Six batteries, each 2.65 kg and 151 by 94 by 65 mm lying flat, draw out of a rack pack's front on this tray, in two rows whose terminals face a 45 mm lane. From its centre and underside, it slides between guides 62.8 mm high at x ±119.45, toward a stop wall 239.15 mm behind with 6 by 25 mm slots at x ±117.85, z 22.8, and is closed in by a retainer 255.15 mm in front with M4 screws at x ±90, z 36.8; three hold-down bars sit at z 72.9 on M4 screws at x ±128, y 0 and ±153.7. A 22 by 11 mm plug is fixed 8 mm short of the stop wall at z 24.8 with M3 screws at x ±17, a fuse holder stands on M4 studs at y 55 and 149, a knock brings 530 N, and 3,000 trays a year go to dry rooms.

The tray is 1.2 mm galvanised steel, turret punched with its lances and then folded. Each battery gets a pocket with 0.75 mm of play on each side. Side and end walls stop it outwards, and 24 mm wide tabs lanced up from the floor stop it toward its neighbour and the lane, with no added pieces.

The sides stand 44.8 mm high, so about 21 mm of each battery stays free for fingers. Only six posts, 40 mm wide, rise higher, with flanges and clinch nuts for the bars.

The front wall folds forward 24 mm and down again. That makes a pull for the hand and a face for the retainer's screws. The M4 clinch nuts in this face need 6.9 mm from their centres to its lower edge, so it reaches 7 mm below them; a face 1 mm shorter would leave only 6 mm. The sides run on past both end walls and take end loads edgewise. At the rear they carry tongues, 24 mm high with rounded corners, that enter the slots and keep the tray from lifting.

The model, in CadQuery:

```python
"""Tray. Its front points to +y; z = 0 is the case's underside, 1.2 mm below the tray's own."""

import cadquery as cq

LENGTH = 588  # of the pack's steel case
T = 1.2
RELIEF = 3
CLINCH_M3, CLINCH_M4 = 4.2, 5.4  # holes for self-clinching nuts
CELL_L = 151
CELL_W = 65
CELL_H = 94
PER_ROW = 3
LANE, CELL_PLAY = 45, 0.75  # play on each side: a battery 1.5 mm oversize still goes in
CELL_PITCH = CELL_L + 2 * CELL_PLAY + T
PAD_FITTED = 6.7
TRAY_HALF, TRAY_H, TRAY_GAP, POST_W = 135, 46, 1, 40  # fingers reach each battery over the low sides
PULL_W, PULL_Z, PULL_SCREW = 24, 31, (90, 38)  # the front wall hooks over as a pull, to 7 mm below its clinch nuts' centres
TONGUE_H = 24
TONGUE_L = 8
TONGUE_Z = 24
TONGUE_R = 4
LANCE_W, LANCE_L = 24, 10
BAR_SCREW_X = 128
TRAY_END = PER_ROW * CELL_PITCH / 2  # middle of the end walls
PULL_FACE = TRAY_END + PULL_W + T / 2
ROW_X = (LANE + CELL_H) / 2
BAR_Z = 2 * T + CELL_W + PAD_FITTED
LANCE_X, TRAY_SIDE = LANE / 2 - CELL_PLAY - T / 2, LANE / 2 + CELL_H + CELL_PLAY + T / 2
PAIRS = [(i - (PER_ROW - 1) / 2) * CELL_PITCH for i in range(PER_ROW)]
LANCES = ([(s * LANCE_X, y, -90 * s) for s in (-1, 1) for y in PAIRS]
          + [(s * ROW_X, y - CELL_PITCH / 2, 180 if y > 0 else 0) for y in PAIRS[1:] for s in (-1, 1)])  # root x, y and angle
DOCK_GAP = 8  # between the tray's rear wall and the stop wall
RETAINER_Y = LENGTH - T
TRAY_Y = RETAINER_Y - PULL_FACE
STOP_Y = TRAY_Y - TRAY_END - T / 2 - DOCK_GAP
DOCK_Z = 26
PLUG = (22, 11)
PLUG_SCREWS = 34
PLUG_PLAY = 0.2
HOLDER = (24, 80, 32)
HOLDER_Y = 102
FOOT_L = 14
SIDES = (-1, 1)

PLUG_ON_TRAY = cq.Workplane("XZ", origin=(0, -TRAY_END - T / 2, DOCK_Z))
PULL_SEATS = [(PULL_SCREW[1], s * PULL_SCREW[0]) for s in SIDES]  # z, x
BAR_SEATS = [(s * BAR_SCREW_X, y) for y in PAIRS for s in SIDES]
PLUG_SEATS = [(s * PLUG_SCREWS / 2, 0) for s in SIDES]
HOLDER_STUDS = [(0, HOLDER_Y + s * (HOLDER[1] + FOOT_L) / 2) for s in SIDES]


def section(plane, t, *points):
    """Section of a sheet that is folded square along this middle line."""
    path = [cq.Vector(*point) for point in points]
    up = cq.Vector(0, 0, 1)
    sheet = plane.moveTo(*points[0])
    # Along the left side of the line, then back along the other
    for line in (path, path[::-1]):
        ways = [(after - before).normalized() for before, after in zip(line, line[1:])]
        start = line[0] + up.cross(ways[0]) * (t / 2)
        end = line[-1] + up.cross(ways[-1]) * (t / 2)
        sheet = sheet.lineTo(start.x, start.y)
        for corner, into, out in zip(line[1:], ways, ways[1:]):
            radius = (1.5 - into.cross(out).z / 2) * t
            tip = corner + up.cross(into + out) * (t / 2)
            bend, leave = tip - into * radius, tip + out * radius
            sheet = sheet.lineTo(bend.x, bend.y).tangentArcPoint((leave.x, leave.y), relative=False)
        sheet = sheet.lineTo(end.x, end.y)
    return sheet.close()


def channel(plane, t, *right):
    """Symmetric folded section, given by its right half."""
    return section(plane, t, *[(-x, y) for x, y in reversed(right)], *right)


floor, rim, foot = 1.5 * T, TRAY_H - T / 2, TRAY_END + T / 2 - RELIEF
rear, front, pull = STOP_Y - TRAY_Y + TRAY_GAP, PULL_FACE - TRAY_GAP / 2, TRAY_END + PULL_W

tray = channel(cq.Workplane("XZ"), T, (TRAY_SIDE, floor), (TRAY_SIDE, TRAY_H)).extrude(foot, both=True)

# Flanged posts for the bars
post = channel(
    cq.Workplane("XZ"), T, (TRAY_SIDE, floor), (TRAY_SIDE, BAR_Z - T / 2), (TRAY_HALF, BAR_Z - T / 2)
).extrude(POST_W / 2, both=True)
for y in PAIRS:
    tray = tray.union(post.translate((0, y, 0)))

# Rear wall for the plug, front wall with the pull
walls = section(
    cq.Workplane("YZ"), T,
    (-TRAY_END, TRAY_H), (-TRAY_END, floor), (TRAY_END, floor), (TRAY_END, rim), (pull, rim), (pull, PULL_Z),
).extrude(TRAY_SIDE + T / 2 - RELIEF, both=True)
tray = tray.union(walls)

# The sides run on to bear edgewise on retainer and stop wall; their tongues hold the rear down
side = (
    cq.Workplane("YZ")
    .moveTo(rear, T + RELIEF)
    .rect(front - rear, TRAY_H - T - RELIEF, centered=False)
    .extrude(T / 2, both=True)
    .edges("|X and >Z")
    .fillet(TONGUE_R)
)
tongue = (
    cq.Workplane("YZ")
    .moveTo(rear, TONGUE_Z)
    .rect(2 * TONGUE_L, TONGUE_H)
    .extrude(T / 2, both=True)
    .edges("|X")
    .fillet(TONGUE_R)
)
side = side.union(tongue)
for s in SIDES:
    tray = tray.union(side.translate((s * TRAY_SIDE, 0, 0)))

# Lanced tabs stop each battery toward its neighbour and the wiring lane
opening = cq.Workplane("XY").box(LANCE_W, LANCE_L, T, centered=(True, False, False))
tab = cq.Workplane("XY").box(LANCE_W, T, LANCE_L + T / 2, centered=(True, True, False))
for x, y, angle in LANCES:
    tray = tray.cut(opening.rotate((0, 0, 0), (0, 0, 1), angle).translate((x, y, T)))
    tray = tray.union(tab.rotate((0, 0, 0), (0, 0, 1), angle).translate((x, y, T)))

tray = (
    tray.copyWorkplane(PLUG_ON_TRAY)
    .rect(*[size + 2 * PLUG_PLAY for size in PLUG])
    .cutBlind(-T)
)
tray = tray.copyWorkplane(PLUG_ON_TRAY).pushPoints(PLUG_SEATS).hole(CLINCH_M3, T)
tray = (
    tray.copyWorkplane(cq.Workplane("XY", origin=(0, 0, BAR_Z)))
    .pushPoints(BAR_SEATS)
    .hole(CLINCH_M4, T)
)
tray = (
    tray.copyWorkplane(cq.Workplane("ZX", origin=(0, PULL_FACE, 0)))
    .pushPoints(PULL_SEATS)
    .hole(CLINCH_M4, T)
)
tray = (
    tray.copyWorkplane(cq.Workplane("XY", origin=(0, 0, 2 * T)))
    .pushPoints(HOLDER_STUDS)
    .hole(4, 2 * T)
)

result = tray
```
